Design the long support that stands on each side of a lying air receiver and carries a compressor cabinet.

- One part for left and right, 800 a year.
- Receiver: plain steel cylinder, 610 mm outside.
- Cabinet: two cross bars, 60 mm wide, rest 309 mm above the receiver's axis. Each has an M10 stud pointing down, 266 mm beside the axis and 508.5 mm before or behind the support's middle. Its nut must be reached from below. From 12 mm above the support's top, the cabinet's doors and lid reach up to 340 mm to each side of the axis.
- Load from above: an estimated 290 kg over four studs.
- Lifting: the whole machine, 475 kg dry, hangs on four hooks under a spreader, two on each support and 680 mm apart. They need 32 mm eyes. If only two hooks bear, each pulls 2,330 N straight up.
- Room: 340 mm to each side of the receiver's centre plane, 1,080 mm along it.

Cabinet and hoist both need a firm hold on a round vessel. I fold one sheet of 4 mm S235, laser cut and 1,077 mm long, so that it closes to a box with the receiver once its lip and lower edge are welded on.

- **Lip:** it lies tangent to the cylinder, 24° from the top. At its free edge, 13 mm from the line of contact, the gap is only 13² / 610 = 0.3 mm, which suits a fillet weld.
- **Top:** flat, 309 mm above the axis and so 4 mm over the receiver's crown. Straight bars pass across. The 14 mm holes give the M10 studs 2 mm each way, and the nuts are reached through the open ends, 30 mm away.
- **Skirt:** it runs down to the cylinder's side. The cabinet stands up to 33 mm further out, so a sling from an eye in the skirt itself couldn't rise straight and would bear on the doors. Each of the two lifting places therefore has four 15 mm holes for M12 weld nuts inside the skirt, 100 mm apart along it and 40 and 200 mm below the top. They hold a steel lug that is bolted on only for lifting, with its 32 mm eye 60 mm outside the skirt; the sling's middle then passes the doors at 27 mm. The lower pair of screws pulls with 2,330 × 60 / 160 = 874 N, which bends a 200 mm width of the skirt, less its two holes, at about 104 MPa; S235 yields at 235 MPa. The nuts are welded in before the support goes onto the receiver, which lies only 16 mm behind the lower screws.
- **Asked of the lifting gear's designer:** four lugs of 8 mm plate, kept below the support's top, each with a foot of 130 × 190 mm. Their M12 × 25 screws, with washers, end 10.5 mm inside the skirt and so clear of the receiver. The spreader must hold the slings 2 × (307 + 60) = 734 mm apart across the machine.

All holes are symmetrical about the middle, so the part turns round for the other side.

The part in build123d (millimetres):

```python
"""Saddle. The right saddle, about the middle of its stud line; the lip and the skirt's edge are welded to the shell."""

from math import cos, radians, sin, sqrt
from build123d import *

X = Vector(1, 0, 0)
Y = Vector(0, 1, 0)
Z = Vector(0, 0, 1)
SIDES = (1, -1)
CLEAR = {4: 4.5, 6: 6.6, 8: 9, 10: 11, 12: 14}
TANK_R = 305
TANK_Z = 355
SADDLE_T, SADDLE_OUT, SADDLE_IN, SADDLE_Z, SADDLE_LIP_ANGLE = 4, 307, 187.5, 664, 24
LIFT_NUT_HOLE, LIFT_SPAN, LIFT_PITCH, LIFT_DROPS = 15, 680, 100, (40, 200)  # in the saddles' skirts: four weld nuts DIN 929 M12 for each of four lifting lugs
PANEL_T = 1.5
CAB_D = 1080
MID_Y = CAB_D / 2
FRAME_D = CAB_D - 2 * PANEL_T
BAR_W = 60
STUD_X = 266
BAR_YS = [MID_Y - s * (FRAME_D - BAR_W) / 2 for s in SIDES]


def seat(at, way=Z, across=None):
    """The place whose z axis points along way, and whose x axis along across."""
    way = Vector(way)
    return Location(Plane(origin=at, z_dir=way, x_dir=across or (Y if abs(way.X) > 0.5 else X - way * way.X)))


def rod(d, at, way, length, mode=Mode.ADD):
    """A cylinder from a point, or from each of a list of points."""
    with Locations(*[seat(p, way) for p in (at if isinstance(at, list) else [at])]):
        Cylinder(d / 2, length, align=(Align.CENTER, Align.CENTER, Align.MIN), mode=mode)


def drill(d, at, way, depth):
    rod(d, at, way, depth, Mode.SUBTRACT)


def folded(line, t, plane, length, r=None):
    """Bent sheet, centred on the plane: line is one face of it, the metal lies to its left, r is the inside radius."""
    r, face = r or t, [Vector(p) for p in line]
    ways = [(b - a).normalized() for a, b in zip(face, face[1:])]
    lefts = [Z.cross(w) for w in (ways[0], *ways, ways[-1])]
    back = [p + (a + b) * (t / (1 + a.dot(b))) for p, a, b in zip(face, lefts, lefts[1:])]
    with BuildSketch(plane) as section:
        Polygon(*face, *back[::-1], align=None)
        for k in range(1, len(face) - 1):
            inner, outer = (back[k], face[k]) if ways[k - 1].cross(ways[k]).Z > 0 else (face[k], back[k])
            for corner, radius in ((inner, r), (outer, r + t)):
                fillet(section.vertices().sort_by_distance(corner)[0], radius)
    extrude(section.sketch, length / 2, both=True)


lip_out, lip_in = 17, 13
a, axis, skirt = radians(SADDLE_LIP_ANGLE), Vector(-STUD_X, TANK_Z - SADDLE_Z), SADDLE_OUT - SADDLE_T
touch, along = axis + Vector(sin(a), cos(a)) * TANK_R, Vector(cos(a), -sin(a))
with BuildPart() as saddle:
    folded([touch - along * lip_in, touch + along * lip_out, (SADDLE_IN - STUD_X, -SADDLE_T), (skirt - STUD_X, -SADDLE_T),
            axis + Vector(skirt, sqrt(TANK_R**2 - skirt**2))], SADDLE_T, Plane.XZ, FRAME_D)
    drill(CLEAR[12], [(0, y - MID_Y, 0) for y in BAR_YS], -Z, SADDLE_T)
    drill(LIFT_NUT_HOLE, [(skirt - STUD_X, s * LIFT_SPAN / 2 + e * LIFT_PITCH / 2, -drop) for s in SIDES for e in SIDES for drop in LIFT_DROPS], X, SADDLE_T)

result = saddle.part
```
